In the elbow of a handling arm, a thin steel tube guards the cables inside a spinning motor shaft. The tube is fixed at its far end. This part holds the near end on the axis. Datum: the outer face of the motor's encoder, heights outward.

- Tube 18 mm outside, shaft bore 19 mm: they must never touch.
- The tube's end runs in a plastic bush, 22 mm outside, pressed in from 0 to 8 mm.
- A rubber cable clamp, 22 mm across when squeezed, sits directly on the bush, from 8 to 14 mm.
- Encoder: 70 mm across. On a 62 mm circle it has three M3 x 30 screws, at 0°, 120° and 240°, which leave 5 mm under their heads for this part, and two 3 mm dowels, at 90° and 270°, which stand 4 mm out of its face.
- The motor's lead runs up just outside the 70 mm.
- Beyond the clamp the cables bend away.
- Load: a few newtons from twisting cables.

150 a year.

With only 0.5 mm between tube and shaft, position is the whole task; the load is trivial. A piece turned from 6061 gives a round bore square to its face in one chucking.

It is a disc of 69 mm, inside the encoder's edge so that the motor's lead passes, and 5 mm thick. A boss of 30 mm rises in the middle to 14 mm. One 22 mm bore runs right through and takes bush and clamp in line, with 4 mm of wall round the clamp.

The encoder's dowels centre it. Their two holes are reamed to 3.1 mm, because spacing errors between stacked pieces would jam a close fit. The disc can then sit 0.05 mm off centre, a tenth of the room round the tube. Three clearance holes of 3.4 mm let the encoder's own screws hold it, so it needs no others.

The model, in OpenSCAD:

```openscad
// Large steady. Here z = 0 is the motor's seat; the encoder's outer face, from which the brief counts heights, lies at z = 69.5.

$fn = 96;
eps = 0.01;

clear = 3.4;  // M3
STACK_ROOM = 0.1;  // brake, encoder and steady have so much room on their two dowels

brake_d = 70;
brake_pcd = 62;
brake_m = 3;
top = 69.5;

thickness = 5;
bore = 22;
ELBOW_CLAMP_Z = top + 8;
clamp_thickness = 6;

back = top + thickness;
end = ELBOW_CLAMP_Z + clamp_thickness;

module circle_of(pcd, count, start = 0) {
    for (k = [0 : count - 1])
        rotate([0, 0, start + 360 * k / count])
            translate([pcd / 2, 0, 0])
                children();
}

// Half section of (radius, z).
module steady_profile() {
    polygon([
        [bore / 2, top],
        [(brake_d - 1) / 2, top],
        [(brake_d - 1) / 2, back],
        [(bore + 8) / 2, back],
        [(bore + 8) / 2, end],
        [(bore + 1) / 2, end],
        [bore / 2, end - 0.5]
    ]);
}

module hole(d) {
    translate([0, 0, top - eps])
        cylinder(d = d, h = thickness + 2 * eps);
}

// Screws and dowels pass through brake, encoder and steady.
module stack_holes() {
    circle_of(brake_pcd, 3) hole(clear);
    circle_of(brake_pcd, 2, 90) hole(brake_m + STACK_ROOM);  // the dowels take the brake's torque, and centre the encoder
}

difference() {
    rotate_extrude() steady_profile();
    stack_holes();
}
```
